Design the road wheel that presses a small crawler's rubber belt to the ground. We need 160 a year.

Measured from the middle of the wheel, on its axis:
- It turns on a fixed 31 mm axle, on two bearings 25 × 52 × 15 with inner faces at ±52 mm. A 52 × 7 seal stands outside each.
- Side plates stand at ±76 mm.
- The belt's inner face runs 50 mm below the axis. Steel guide horns rise 22 mm from it, within ±32 mm.
- A beam 80 mm wide passes above, centred. When the suspension is fully up, its underside is 27.8 mm from the axis.

Load: 4.7 kN when one wheel stands on a stone, and side thrust from the horns on cross slopes. It runs in mud and grit at up to 6 km/h.

Horns below and beam above both need room in the middle, so the wheel is a spool: two treads of 100 mm diameter joined by a 52 mm waist. The waist clears the horns by 2 mm and the raised beam by 1.8 mm. The treads start at ±43 mm, 3 mm outside the beam, and end at ±75 mm, 1 mm short of the plates.

Each tread is centred at 59 mm and its bearing at 59.5 mm. The 4.7 kN therefore goes almost straight into the bearings, and the waist can be a tube with an 8 mm wall round a 36 mm bore.

I turn it from a C45 slug in two set-ups, one for each end. Grit wears the treads, and C45 stands that better than mild steel. The seats are bored to 51.98 mm, a light press fit for bearing and seal, against a shoulder that takes the side thrust. A 45 mm relief inside the shoulder keeps the wheel clear of the inner ring.

The model, in build123d:

```python
"""Roller."""

from math import acos, sin, tan
from build123d import *

BEARING_D = 52
ROLLER_R, ROLLER_WAIST, ROLLER_SEAT, ROLLER_HALF = 50, 26, 52, 75
WHEEL_BORE = 36
SEAT_GRIP = 0.02
BEAM = 80
ROLLER_FLANK = BEAM / 2 + 3


def outline(points):
    """A face from corners (u, v), or (u, v, radius) where they are rounded."""
    corners, stations = [Vector(*p[:2]) for p in points], []
    for k, p in enumerate(points):
        here = corners[k]
        if len(p) < 3 or not p[2]:
            stations.append([here])
            continue
        back, on = (corners[k - 1] - here).normalized(), (corners[(k + 1) % len(points)] - here).normalized()
        half = acos(back.dot(on)) / 2
        stations.append([here + back * (p[2] / tan(half)), here + (back + on).normalized() * (p[2] / sin(half) - p[2]), here + on * (p[2] / tan(half))])
    edges = []
    for a, b in zip(stations, stations[1:] + stations[:1]):
        edges += [Edge.make_three_point_arc(*a)] if len(a) == 3 else []
        edges += [Edge.make_line(a[-1], b[0])] if (a[-1] - b[0]).length > 1e-6 else []
    face = Face(Wire(edges))
    return face if face.normal_at().Z > 0 else -face


def turned(profile, mode=Mode.ADD):
    """A body of revolution about z from (radius, z) corners."""
    revolve(Plane.XZ * outline(profile), Axis.Z, mode=mode)


def about_middle(half):
    """A turned profile from its upper half."""
    return [*half, *((p[0], -p[1], *p[2:]) for p in reversed(half))]


def bearing_seat(seat, half):
    """From the relief behind the outer ring to the mouth."""
    r = (BEARING_D - SEAT_GRIP) / 2
    return [(22.5, seat - 2), (22.5, seat), (r, seat), (r, half - 0.5), (r + 0.5, half)]


with BuildPart() as roller:
    turned(about_middle([(WHEEL_BORE / 2, ROLLER_SEAT - 2), *bearing_seat(ROLLER_SEAT, ROLLER_HALF), (ROLLER_R - 2, ROLLER_HALF), (ROLLER_R, ROLLER_HALF - 2), (ROLLER_R, ROLLER_FLANK), (ROLLER_WAIST, ROLLER_FLANK)]))

result = roller.part
```
